- Joins a bought swivel caster to the edge of a suspension arm on a driverless truck.
- Below it: the caster's plate, 90 x 70 x 8 mm, with four tapped M8 holes on 70 x 50. The swivel axis is at its centre, which is the datum.
- Above it: an arm of steel plate standing on edge and welded on. Some arms are 12 mm thick with their middle 16 mm off the swivel axis, others 20 mm and 8 mm off. One part must suit both.
- The screws go in from above and must be reachable with the arm in place.
- Load: 1.86 kN, at a wheel contact that trails 25 mm from the axis in any direction.
- Four per truck, 1,200 a year.

The screws decide how the pad lies: its 70 mm hole pitch runs across the arm. Even beside the arm that is 16 mm off centre, an M8 head then clears the arm's face by 6.5 mm.

With the wheel trailing away from that arm, the load acts 35 mm from its face: 1.86 kN x 35 mm = 65 N m. A section 74 mm wide and 12 mm thick takes this at 37 MPa, which leaves room for the shock of a step. At 12 mm, an M8 x 20 screw also fills the caster's 8 mm thread exactly.

The pad is laser cut from S355, which welds readily to the arm. It stands 2 mm proud of the caster's plate all round, at 94 x 74 mm with 8 mm corners. Clearance holes of 9 mm take up small errors from welding.

The part in build123d (millimetres):

```python
"""Caster pad."""

from build123d import *

ARM_T = 12
CASTER_PLATE = (90, 70, 8)
CASTER_HOLES = (70, 50)
CASTER_PAD_T = ARM_T
CLEAR = {3: 3.4, 4: 4.5, 5: 5.5, 6: 6.6, 8: 9}  # ISO 273 clearance holes

length, width = CASTER_PLATE[:2]
with BuildPart() as pad:
    with BuildSketch():
        RectangleRounded(length + 4, width + 4, 8)
        with GridLocations(*CASTER_HOLES, 2, 2):
            Circle(CLEAR[8] / 2, mode=Mode.SUBTRACT)
    extrude(amount=CASTER_PAD_T)

result = pad.part
```
